A steel lever on a swivel drive's shaft strikes a fixed screw at each end of its swing. We need something between them that softens the blow. Seen along the shaft, the lever is a wedge whose two flanks lie 15 degrees either side of its middle line. It reaches 16.8 mm from the axis and is 11 mm thick. The screw tips meet it at 12.5 mm radius, square to the flank, and can be set 3.7 to 5.2 mm off it. A hard steel plate, 1.21 mm thick, takes the tip on each side and has to stay on the cushion. Full torque holds 216 N on a stop. On top of that, the load brings 0.09 J, up to six times a second. Grease may reach the part, and it works from -10 to 60 °C. Quantity: 10,000 a year, each serving both flanks.

The cushion has to take 0.09 J from the load and also the work of the 216 N that keeps pushing while it gives. A pad of 8 x 11 mm uses the lever's full thickness. At 3.5 mm thick I expect it to give 0.9 mm at 650 N, which stores ½ x 650 x 0.9 = 0.29 J. The need is 0.09 + 216 x 0.0009 = 0.28 J. The pressure is then 650 / 88 = 7.4 MPa. Stiffness and life are to be tested.

With its plate, the pad stands 4.7 mm off the flank, within the screw's range. It is centred on 12.5 mm radius, so the blow doesn't tilt it.

Nitrile of 90 Shore A stands the grease. It is pressed between the primed lever and plates and bonds to both as it cures, so there is nothing to glue. A web 1 mm thick runs over the lever's tip and joins the two pads into one moulding.

The part in CadQuery (millimetres):

```python
"""Cushion. Two pads and the web between them, bonded to the lever's flanks and to the strike plates in one pressing."""

import math
import cadquery as cq

STOP_R = 12.5
STOP_ANGLE = 15  # of each flank of the lever from its middle
LEVER_T = 11
LEVER_REACH = 16.8
CUSHION_W, CUSHION_T, CUSHION_WEB = 8, 3.5, 1  # 88 mm2 behind each strike plate: 2.5 MPa and 0.3 mm at full torque, 7.4 MPa and 0.9 mm in a blow
WEB_LAP = math.radians(3)  # of the web past each flank, into the pad


def from_flank(along, out):
    """Point at a distance along the lever's right flank and out from it."""
    a = math.radians(STOP_ANGLE)
    return along * math.sin(a) + out * math.cos(a), -along * math.cos(a) + out * math.sin(a)


pad_start, pad_end = STOP_R - CUSHION_W / 2, STOP_R + CUSHION_W / 2
web_r = LEVER_REACH + CUSHION_WEB

# right pad, from the lever's tip round to the outside of the web
right = [
    from_flank(LEVER_REACH, 0),
    from_flank(pad_start, 0),
    from_flank(pad_start, CUSHION_T),
    from_flank(pad_end, CUSHION_T),
    from_flank(pad_end, pad_end * math.tan(WEB_LAP)),
    from_flank(web_r * math.cos(WEB_LAP), web_r * math.sin(WEB_LAP)),
]
left = [(-x, y) for x, y in reversed(right)]

result = (
    cq.Workplane("XY")
    .moveTo(*left[-1])
    .threePointArc((0, -LEVER_REACH), right[0])
    .polyline(right[1:], includeCurrent=True)
    .threePointArc((0, -web_r), left[0])
    .polyline(left[1:-1], includeCurrent=True)
    .close()
    .extrude(LEVER_T)
)
```
